Between the two fingers of a robot gripper, the palm ends in a narrow nose. Goods pushed far in between the fingers come to rest there. A separate plate is to form that contact face, so that it can be changed when it is scratched.

- The nose's end face is 14 × 23.8 mm. Datum: its centre.
- It has two M2 threads, 5 mm either side of centre along the long direction. The screws are 6 mm long and need at least 4 mm of thread.
- Goods are soft, fruit included, and weigh up to 1 kg. Nothing may stand proud of the face or cut them.
- Finger links pass close beside the nose, so the plate mustn't overhang it.
- 200 a year.

A flat contact face with two holes is a sheet job. I laser-cut the plate from 5052-H32 and tumble it, which takes the sharp cut edge off for the fruit's sake. The outline follows the nose at 14 × 23.8 mm, with 1 mm corner radii and no overhang toward the links.

The thickness is 1.9 mm. The M2 heads need sinks 4.5 mm across and about 1 mm deep, so 0.85 mm of straight hole is left under them and the heads lie flush. A 6 mm screw then has 4.1 mm left for the thread. The nose backs the whole plate, so the 10 N weight of a 1 kg item can't bend it.

CAD program (CadQuery, mm):

```python
"""Palm plate."""

import cadquery as cq

CLEAR = {2: 2.4, 2.5: 2.9, 3: 3.4, 4: 4.5, 5: 5.5}
SUNK_HEAD = 2.24  # ISO 10642 head, in thread diameters
PALM_HALF = 11.9
NOSE_HALF, PALM_PLATE = 7, 1.9


def sunk(body, places, thread):
    return body.pushPoints(places).cskHole(CLEAR[thread], round(SUNK_HEAD * thread + 0.02, 2), 90)


def palm_plate_outline():
    return cq.Sketch().rect(2 * NOSE_HALF, 2 * PALM_HALF).vertices().fillet(1).reset()


plate = cq.Workplane("XY").placeSketch(palm_plate_outline()).extrude(PALM_PLATE)
plate = sunk(plate.faces(">Z").workplane(origin=(0, 0, PALM_PLATE)), [(0, y) for y in (-5, 5)], 2)

result = plate
```
